The last piece of a robot arm: tools bolt to its front, and a force sensor behind it measures what they feel. Zero is the tool face; depths run backward.
- Front to ISO 9409-1-50-4-M6: four M6 on Ø50 at 45°, Ø6 H7 pin hole on Ø50 at 0°, recess Ø31.5, spigot Ø63.
- Sensor Ø58 × 7. Its rim takes six M3 on Ø44 at 22°, 90°, 158°, 202°, 270° and 338°, and a Ø4 dowel 25 mm out at 180°. Its Ø37 hub gives under load and mustn't be touched.
- The arm's housing surrounds the piece from 8.5 on, bore Ø63.8, with a floor at 16. Only the sensor and a soft 2.5 mm sponge cord may link the two.
- 30 Nm at worst; IP54.
- 5,000 a year.

The spigot must run true to the sensor, so both sides are turned from 6061 bar, and the holes are drilled after.

The plate is 9 mm thick, which gives the M6 screws 8.5 mm of thread behind a 0.5 mm chamfer. With the sensor's 7 mm it just fills the 16 mm to the housing's floor. The recess is 6 mm deep.

Behind, only a ring from Ø39 outward bears on the sensor's rim. The middle is cut 0.6 mm deeper, so the hub stays free; 2.4 mm of metal remains under the recess. Tilted by 30 Nm, the worst M3 pulls about 0.5 kN.

A skirt, bored Ø58, centres the sensor and ends at 14.3. It squeezes the sponge cord to 1.7 mm against the floor: tight against splashes, yet too soft to carry much load past the sensor. Round the spigot 0.4 mm of air remains.

CAD program (OpenSCAD, mm):

```openscad
// Tool flange.

$fn = 96;

PITCH = [[3, 0.5], [4, 0.7], [5, 0.8], [6, 1], [8, 1.25]];
LEAD_IN = 0.5;
SPIGOT_R = 31.5;
TOOL_RECESS_D = 31.5;
TOOL_RECESS = 6;
TOOL_CIRCLE = 25;
TOOL_PIN_D = 6;
TOOL_FACE_T = 9;
TOOL_SKIRT = 5.3;
TOOL_HOLE_CHAMFER = 0.5;
SENSOR_R = 29;
SENSOR_OUTER = 22;
SENSOR_ANGLES = [22, 90, 158, 202, 270, 338];
SENSOR_HUB_R = 18.5;
SENSOR_RELIEF = 0.6;
SENSOR_DOWEL_D = 4;
SENSOR_DOWEL = 8;
RIM_DOWEL = [25, 180];
eps = 0.01;

function polar(r, angle) = [r * cos(angle), r * sin(angle)];

// Depth of the core hole under a blind thread.
function drilled(d, thread) = thread + 2 * lookup(d, PITCH);

// The room of a blind thread that goes down from z = 0, with its core hole.
module tapped_hole(d, thread) {
    core = (d - lookup(d, PITCH)) / 2;
    deep = drilled(d, thread);
    rotate_extrude()
        polygon([
            [0, eps], [d / 2, eps], [d / 2, -thread],
            [core, -thread], [core, -deep], [0, -deep - 0.36 * core]
        ]);
}

// A hole that goes up from z = 0, with a chamfered mouth.
module chamfered_hole(d, depth) {
    rotate_extrude()
        polygon([
            [0, -eps], [d / 2 + TOOL_HOLE_CHAMFER + eps, -eps],
            [d / 2, TOOL_HOLE_CHAMFER], [d / 2, depth], [0, depth]
        ]);
}

TOOL_FLANGE_TOP = TOOL_FACE_T + TOOL_SKIRT;

module flange_body() {
    rotate_extrude($fn = 192)
        polygon([
            // outside
            [SPIGOT_R - 0.8, 0],
            [SPIGOT_R - 0.02, 0.8],
            [SPIGOT_R - 0.02, TOOL_FLANGE_TOP],
            // back
            [SENSOR_R + LEAD_IN, TOOL_FLANGE_TOP],
            [SENSOR_R, TOOL_FLANGE_TOP - LEAD_IN],
            [SENSOR_R, TOOL_FACE_T],  // only the sensor's rim bears
            [SENSOR_HUB_R + 1, TOOL_FACE_T],
            [SENSOR_HUB_R + 1, TOOL_FACE_T - SENSOR_RELIEF],
            [0, TOOL_FACE_T - SENSOR_RELIEF],
            // recess
            [0, TOOL_RECESS],
            [TOOL_RECESS_D / 2, TOOL_RECESS],
            [TOOL_RECESS_D / 2, LEAD_IN],
            [TOOL_RECESS_D / 2 + LEAD_IN, 0]
        ]);
}

difference() {
    flange_body();

    for (a = [45 : 90 : 315])
        translate(polar(TOOL_CIRCLE, a))
            chamfered_hole(6, TOOL_FACE_T + eps);

    translate([TOOL_CIRCLE, 0])
        chamfered_hole(TOOL_PIN_D, TOOL_RECESS);

    translate([0, 0, TOOL_FACE_T])
        for (a = SENSOR_ANGLES)
            translate(polar(SENSOR_OUTER, a))
                tapped_hole(3, 6);

    translate(polar(RIM_DOWEL[0], RIM_DOWEL[1]))
        translate([0, 0, TOOL_FACE_T - SENSOR_DOWEL / 2])
            cylinder(d = SENSOR_DOWEL_D, h = SENSOR_DOWEL / 2 + eps);
}
```
